At each heel strike a prosthetic ankle rocks back, and a spring behind the hinge must slow it, stop it and return it. Heights are from the floor of the round pocket in which the spring stands, 24.5 mm across and widening upward.

The hinge is 38 mm ahead of the pocket's centre and 21 up. A flat steel arm lies 30.7 mm above the floor at rest. From it a spigot, 8.6 mm thick and 6 long, points down at the centre. At 15 degrees the arm has come down by 10.2 mm; the other way it rises 3.9.

We want about 30 N m at 10 degrees and 60 at 15, which is 1.6 kN. At rest the spring must still push, to keep the joint free of play. It works once a second in mud and wash water, and must change without tools once the ankle is off. Yearly need: 3,000.

Only 20.5 mm of height is left at full travel, too little for a steel coil of this force. A block of natural rubber does it, and also stiffens toward the end, as a stop should.

It is 24 mm across, an easy fit in the pocket, and 33.5 high when free. The arm squeezes it 2.8 mm at rest, which takes up the joint's play, and 13 mm at 15 degrees, or 39 %. With 70 Shore A that should give the two moments asked for; a press test must confirm it.

An 8 mm bore runs right through. It is tight on the 8.6 mm spigot, so the bumper stays in place when the arm rises beyond the resting squeeze. The outer edges are rounded to 1.5 mm.

It is compression moulded round a core pin, with the mould parted at the upper shoulder.

The part in build123d (millimetres):

```python
"""Bumper. Rear stop and return spring, 70 Shore A: 30 N m at 10 degrees, and 60 at the end of the range. Its bore is tight on the arm's spigot."""

from build123d import *

BUMPER_D, BUMPER_BORE, BUMPER_EDGE_R, BUMPER_H = 24, 8, 1.5, 33.5  # free; it is fitted at 31
ON_Z = (Align.CENTER, Align.CENTER, Align.MIN)

with BuildPart() as bumper:
    Cylinder(BUMPER_D / 2, BUMPER_H, align=ON_Z)
    fillet(bumper.edges().filter_by(GeomType.CIRCLE), BUMPER_EDGE_R)
    Hole(BUMPER_BORE / 2)

result = bumper.part
```
